In hover, a drone's speed controller loses 18 W in a bay without moving air, and about 13 W of it must reach four aluminium arms that lie in the rotors' wash. The arms run out at 45° to the craft's axes, 16 mm wide, under a 4 mm plate of poor conductor that may be cut through. The sink lies on that plate, at most 4 mm thick. From the centre, M4 nuts of 8.7 mm diameter stand on the plate at 38 and 70 mm along each arm. The board above is held by M3 screws on a 30.5 mm square, and its transistors press on two soft pads, 14 × 43 mm, centred 27 mm to the left and right. Soft pads of 5 W/mK, 1.5 mm thick and squeezed to 1.2, are available for the arms. Air reaches 35 °C; 1,000 are needed a year.

The heat has to spread sideways and then go down through the plate, so I mill a 3 mm sheet with four feet from one piece of 6061; a joint at each foot would add resistance.

The feet stand at 54 mm of radius, midway between the two nuts of each arm. Each is 17 × 12 mm and 2.8 mm high, which leaves 1.2 mm for the squeezed pad. With 3.25 W a foot, that pad costs 3.25 × 0.0012 / (5 × 0.0002) = 4 K. Being soft, it also keeps the frame's loads out of the sink.

The outline reaches out over the feet and stops short of the outer nuts; 10 mm holes clear the inner ones. The middle has a 36 × 22 mm window, between the two strips where the transistors' pads lie. Those strips stay as flat as the stock. Four 3.2 mm holes take the board's screws.

The part in FreeCAD (millimetres):

```python
"""Heat sink. Its origin is the middle of the face that lies on the middle plate."""

import math

import FreeCAD as App
import Part
from FreeCAD import Vector

UP, DOWN = Vector(0, 0, 1), Vector(0, 0, -1)
QUADRANTS = ((1, 1), (-1, 1), (-1, -1), (1, -1))  # front right, front left, rear left, rear right
M3_HOLE = 3.2
MIDDLE_T = 4
ARM_ANGLES = (45, 135, 225, 315)
ARM_BOLT_R = (38, 70)
STACK_PITCH = 30.5  # standard flight stack, M3
STACK = [(sx * STACK_PITCH / 2, sy * STACK_PITCH / 2) for sx, sy in QUADRANTS]
SINK_T, SINK_NUT_WAY, SINK_WINDOW = 3, 10, (36, 22, 4)  # it lies on the middle plate, round the inner press nuts
SINK_QUARTER = [(11, 19.5, 4), (17, 34, 8), (40.5, 49.5, 4), (49.5, 40.5, 4), (40, 17, 8), (34, 8, 4)]
FOOT = (17, 12, 2.5)
FOOT_R = sum(ARM_BOLT_R) / 2
FOOT_PAD_SQUEEZED = 1.2
FOOT_H = MIDDLE_T - FOOT_PAD_SQUEEZED


def outline(corners):
    """A face through corners (x, y, radius)."""
    points = [Vector(x, y, 0) for x, y, _ in corners]
    arcs = []
    for i, (x, y, radius) in enumerate(corners):
        corner = points[i]
        back = (points[i - 1] - corner).normalize()
        ahead = (points[(i + 1) % len(points)] - corner).normalize()
        half = back.getAngle(ahead) / 2
        reach = radius / math.tan(half)
        middle = corner + (back + ahead).normalize() * (radius / math.sin(half) - radius)
        arcs.append((corner + back * reach, middle, corner + ahead * reach))
    edges = []
    for i, (start, middle, end) in enumerate(arcs):
        edges.append(Part.Arc(start, middle, end).toShape())
        edges.append(Part.LineSegment(end, arcs[(i + 1) % len(arcs)][0]).toShape())
    return Part.Face(Part.Wire(edges))


def rounded_rectangle(length, width, radius):
    return outline([(sx * length / 2, sy * width / 2, radius) for sx, sy in QUADRANTS])


def flipped(corners, sx=1, sy=1):
    return [(sx * x, sy * y, r) for x, y, r in corners]


def both_sides(half):
    return half + flipped(half[::-1], sx=-1)


def sink_feet():
    """The heat sink's four feet, one over each arm."""
    foot = rounded_rectangle(*FOOT).translated(Vector(FOOT_R, 0, 0))
    return [foot.rotated(Vector(0, 0, 0), UP, angle) for angle in ARM_ANGLES]


sink = outline(both_sides(SINK_QUARTER + flipped(SINK_QUARTER[::-1], sy=-1))).extrude(UP * SINK_T)
sink = sink.multiFuse([foot.extrude(DOWN * FOOT_H) for foot in sink_feet()]).removeSplitter()

cuts = [rounded_rectangle(*SINK_WINDOW).extrude(UP * SINK_T)]
for angle in ARM_ANGLES:
    a = math.radians(angle)
    center = Vector(ARM_BOLT_R[0] * math.cos(a), ARM_BOLT_R[0] * math.sin(a), 0)
    cuts.append(Part.makeCylinder(SINK_NUT_WAY / 2, SINK_T, center))
for x, y in STACK:
    cuts.append(Part.makeCylinder(M3_HOLE / 2, SINK_T, Vector(x, y, 0)))

result = sink.cut(cuts)
Part.show(result)
```
